This bracket carries a prosthetic thumb and its swing drive. Datum is the thumb's centre: Z up the swing axis, Y to the hand's back, X to its thumb side.

- Thumb cross: 14 mm tall, on 3 mm pins in 4.5 x 4 mm bushes at Z ±9.1. It swings 35° either side of a line 25° outward from straight ahead. Its flat back, 3.5 mm from the axis, needs a stop at both ends.
- Worm: along X at Y 16.75, Z 0; 11 mm across, X ±4.4. It meshes with a toothed sector on the cross, 12.8 mm in radius, Z ±2.5. Bearing 9 x 4 mm from X -14, clamped by an M10 x 0.5 ring; 4.5 mm bush from X 5.25.
- Motor: 10 mm, its face at X -17.2; held by an M2.5 set screw from above at X -18.9.
- Chassis: seat at Y 10.8, 22.3 mm tall; M2 screws at (X, Z) -28, ±8.5 and -21, -8.5.
- Board pillars: M2 at X -23.8 and -7.8, Z 9.2.
- Thumb lead: 1.5 mm, over the top at X 1.5.
- Load: 76 N pushing the thumb back, 89 mm from its centre, held in a full grip; up to 136 N once, before a shear pin elsewhere parts.
- 200 a year.

The bushes are 18.2 mm apart, so a full grip puts up to 76 x 89 / 18.2 + 38 = 410 N on one arm. Worm and thumb axis must also stay true to each other, which calls for one stiff piece. I mill it from 7075-T6.

The two arms are 5.4 mm wide and 3.9 mm thick. They lean 25°, along the middle of the swing, so the thumb clears them equally at both ends. One 3 mm stop pin on that line, 6.1 mm from the axis, meets the cross's flat back at both ends: 6.1 x cos 35° = 5 mm, the back's 3.5 mm plus the pin's radius.

An open bracket would let the arms work against each other. So the housing runs on round the worm as 2.3 mm walls, from the motor's boss to the far bush. Beside the pillar at X -7.8 the upper wall thins to 1.25 mm. The worm's bores are cut in line. A 2 mm notch in the top edge takes the lead. Local stress in a full grip is estimated at up to 250 MPa. The overload would bring 250 x 136 / 76 = 450 MPa, only a tenth under the alloy's yield of about 500 MPa. Both are still to be tested.

CAD program (CadQuery, mm):

```python
"""Thumb bracket."""

import math
import cadquery as cq

JOINT_PIN = 3
BUSH_D = 4.5
BUSH_L = 4
BUSH_FLANGE_T = 0.75
RUN = 0.04
SIDE = 0.1
PRESS, LEAD_IN = 0.01, 0.3  # the stop pin's seat is reamed 2 x PRESS under size; LEAD_IN is the chamfer at a seat's mouth
JOINT_SEAT = JOINT_PIN - 2 * PRESS
BUSH_SEAT = BUSH_D
M2 = 2
M2_LOOSE = 2.4
SET_D = 2.5
SIDES = (1, -1)
FOOT_END = -44.4
MOTOR_Z = -40.4
MOTOR_D = 10
MOTOR_BOSS = 12
THRUST_Z = -33.6
COLLAR_TOP = THRUST_Z + 1.2
SET_Z = MOTOR_Z - 1.7
THUMB_AT = cq.Vector(21.5, -21.3, 70)
SWING_RANGE = (-15, 55)
CROSS_H = 14
CROSS_BACK = 3.5
WORM_L = 8.8
WORM_Y, WORM_Z = 16.75, -23.2  # centre distance; the worm's middle along its own drive
WORM_BEARING_D, WORM_BEARING_W, WORM_PASSAGE = 9, 4, 7.9  # 684 bearing
RING_D = 10
RING_L = 3.2
FINE_PITCH = 0.5
RING_Z = MOTOR_Z + RING_L
RING_RUN_OUT, RING_STEP, WORM_SHOULDER = RING_Z - 0.9, RING_Z + 0.3, RING_Z + WORM_BEARING_W
ARM_GAP, ARM_TOP, ARM_R, ARM_W, ARM_ANGLE, ARM_FILLET = CROSS_H / 2 + 2 * SIDE, CROSS_H / 2 + SIDE + BUSH_L, 3.5, 5.4, 25, 3.1
BRACKET_Y, BRACKET_X, BRACKET_STEP, FAR_WALL = (10.8, 15.8), (-30.5, 7.5), (4, 13.3), WORM_L / 2 + SIDE + BUSH_FLANGE_T
LEAD_NOTCH, LEAD_NOTCH_X = 2, 1.5  # the thumb's lead slides through the bracket's top edge
BRACKET_SCREWS, SPOT_FACE, SET_LUG = ((-28, 8.5), (-28, -8.5), (-21, -8.5)), 10.5, 2.5
HOUSING_W, WINDOW_W, WINDOW_NECK, WINDOW_R = 17.6, 13, 9, 2.1  # the bracket's walls round the worm, and the window between them
STOP_R = (CROSS_BACK + JOINT_PIN / 2) / math.cos(math.radians(SWING_RANGE[1] - SWING_RANGE[0]) / 2)  # the cross's back meets this pin at both ends of the swing
BOARD_PILLARS = ((-2.3, 50.5), (12.7, 50.5), (-2.3, 79.2), (13.7, 79.2))  # the upper two stand on the thumb bracket


def polar(radius, degrees):
    return radius * math.cos(math.radians(degrees)), radius * math.sin(math.radians(degrees))


def outline(plane, *corners):
    """The wire of a band laid anticlockwise round (u, v, radius); a negative radius is hollow, none is sharp."""
    corners = [(cq.Vector(c[0], c[1]), c[2] if len(c) > 2 else 0) for c in corners]
    lines = []
    for (a, ra), (b, rb) in zip(corners, corners[1:] + corners[:1]):
        heading = math.atan2((b - a).y, (b - a).x) + math.asin((ra - rb) / (b - a).Length)
        out = cq.Vector(math.sin(heading), -math.cos(heading))
        lines.append((a + out * ra, b + out * rb))
    start = lines[0][0]
    wire = plane.moveTo(start.x, start.y)
    for (_, b), (c, _) in zip(lines, lines[1:] + lines[:1]):
        wire = wire.lineTo(b.x, b.y)
        if (c - b).Length > 1e-6:
            wire = wire.tangentArcPoint((c.x, c.y), relative=False)
    return wire.close()


def turned(plane, *points):
    """The solid turned about the workplane's Y, from (diameter, y) points."""
    return plane.polyline([(d / 2, y) for d, y in points]).close().revolve(360, (0, 0), (0, 1))


STOP_AT = polar(STOP_R, 90 + ARM_ANGLE)
BRACKET_BOSS = (FOOT_END - WORM_Z, COLLAR_TOP - WORM_Z)
BRACKET_TAPS = [(x - THUMB_AT.x, z - THUMB_AT.z) for x, z in BOARD_PILLARS[2:]]


def worm_housing(plane):
    """The bracket's housing seen from the palm: its walls run on along the worm to the far bush, and brace the two arms against each other."""
    (left, _), right, neck, wall, lug = BRACKET_BOSS, BRACKET_X[1], MOTOR_BOSS / 2, HOUSING_W / 2, SET_Z - WORM_Z + SET_LUG
    screw, pillar, hollow = BRACKET_SCREWS[2][0], BRACKET_TAPS[1][0], neck + ARM_FILLET
    return outline(plane, (left, -neck), (screw, -hollow, -ARM_FILLET), (screw + 4, -wall), *((right - 4, way * (wall - 4), 4) for way in (-1, 1)), (pillar + 4, wall),
                   (pillar, hollow, -ARM_FILLET), (lug + ARM_FILLET, hollow, -ARM_FILLET), (lug, ARM_TOP), (left, ARM_TOP))  # the lug takes the set screw


(front, back), (left, right), (step_x, step_y) = BRACKET_Y, BRACKET_X, BRACKET_STEP
(c, s), top = polar(1, ARM_ANGLE), WORM_Y + MOTOR_BOSS / 2


def hollows(way):  # where the arm's neck meets its eye, and the plate
    out = way * (ARM_W / 2 + ARM_FILLET)
    return [(out * c - along * s, out * s + along * c, -ARM_FILLET) for along in (3.2, (front - ARM_FILLET - out * s) / c)]


bracket = outline(
    cq.Workplane("XY"),
    (0, 0, ARM_R), *hollows(1), (step_x, front), (step_x, step_y), (right, step_y), (right, back), (left, back), (left, front), *hollows(-1)[::-1],
).extrude(ARM_TOP, both=True)

mouth = BUSH_SEAT + 2 * LEAD_IN
bush_seat = turned(
    cq.Workplane("XZ"),
    (0, -ARM_TOP), (mouth, -ARM_TOP), (BUSH_SEAT, LEAD_IN - ARM_TOP), (BUSH_SEAT, ARM_TOP - LEAD_IN), (mouth, ARM_TOP), (0, ARM_TOP),
)
stop_seat = turned(
    cq.Workplane("XZ", origin=(*STOP_AT, 0)),
    (0, 0), (JOINT_SEAT, 0), (JOINT_SEAT, ARM_TOP - LEAD_IN), (JOINT_SEAT + 2 * LEAD_IN, ARM_TOP), (0, ARM_TOP),
)
bracket = bracket.cut(bush_seat).cut(stop_seat)

# the bracket seen from the palm; its far corners are cut off to clear the skin
corner = right - step_x
palm_view = (
    cq.Workplane("XZ")
    .polyline([(left, -ARM_TOP), (right - corner, -ARM_TOP), (right, corner - ARM_TOP),
               (right, ARM_TOP - corner), (right - corner, ARM_TOP), (left, ARM_TOP)])
    .close()
    .extrude(20, both=True)
)
arm_gap = cq.Workplane("XY").box(40, front + 10, 2 * ARM_GAP, centered=(True, False, True)).translate((0, -10, 0))
bracket = bracket.intersect(palm_view).cut(arm_gap)

bracket = bracket.union(worm_housing(cq.Workplane("XZ", origin=(0, back, 0))).extrude(back - top))

side = [(BRACKET_BOSS[1] + WINDOW_R, WINDOW_NECK), (WINDOW_R - WORM_L / 2, WINDOW_W), (FAR_WALL - WINDOW_R, WINDOW_W)]
worm_window = outline(
    cq.Workplane("XZ"),
    *((x, way * (WINDOW_R - width / 2), WINDOW_R) for way in SIDES for x, width in side[::way]),
).extrude(-top)  # window for the worm
motor_window = (
    cq.Workplane("XZ", origin=(BRACKET_BOSS[0] - 10, 0, 0))
    .rect(20, MOTOR_BOSS)
    .extrude(-top)
    .edges("|Y")
    .fillet(WINDOW_R)
)  # and for the motor
bracket = bracket.cut(worm_window).cut(motor_window)

# the worm's drive, with the workplane's Y along the worm
WORM_AXIS = cq.Plane(origin=(-WORM_Z, WORM_Y, 0), xDir=(0, -1, 0), normal=(0, 0, 1))
pilot, core, wall = MOTOR_D + RUN, RING_D - FINE_PITCH, WORM_Z + FAR_WALL
bores = turned(
    cq.Workplane(WORM_AXIS),
    (0, FOOT_END), (pilot + 0.4, FOOT_END), (pilot, FOOT_END + 0.2), (pilot, MOTOR_Z),
    (RING_D, MOTOR_Z), (RING_D, RING_RUN_OUT), (core, RING_RUN_OUT), (core, RING_STEP), (WORM_BEARING_D, RING_STEP),
    (WORM_BEARING_D, WORM_SHOULDER), (WORM_PASSAGE, WORM_SHOULDER), (WORM_PASSAGE, wall),
    (BUSH_SEAT + 0.5, wall), (BUSH_SEAT, wall + 0.15), (BUSH_SEAT, WORM_Z + right), (0, WORM_Z + right),
)
set_screw = cq.Workplane(WORM_AXIS).moveTo(0, SET_Z).circle(SET_D / 2).extrude(MOTOR_BOSS)
spot_face = turned(
    cq.Workplane(WORM_AXIS),
    (0, FOOT_END - 3), (SPOT_FACE, FOOT_END - 3), (SPOT_FACE, FOOT_END), (0, FOOT_END),
)
bracket = bracket.cut(bores).cut(set_screw).cut(spot_face)

lead_notch = (
    cq.Workplane("XY")
    .box(LEAD_NOTCH, back - front + 2, 2 * LEAD_NOTCH, centered=(True, False, True))
    .translate((LEAD_NOTCH_X, front - 2, ARM_TOP))
)
bracket = bracket.cut(lead_notch)

for d, places in ((M2, BRACKET_TAPS), (M2_LOOSE, BRACKET_SCREWS)):
    holes = cq.Workplane("XZ", origin=(0, back, 0)).pushPoints(places).circle(d / 2).extrude(back - front + 2)
    bracket = bracket.cut(holes)

result = bracket
```
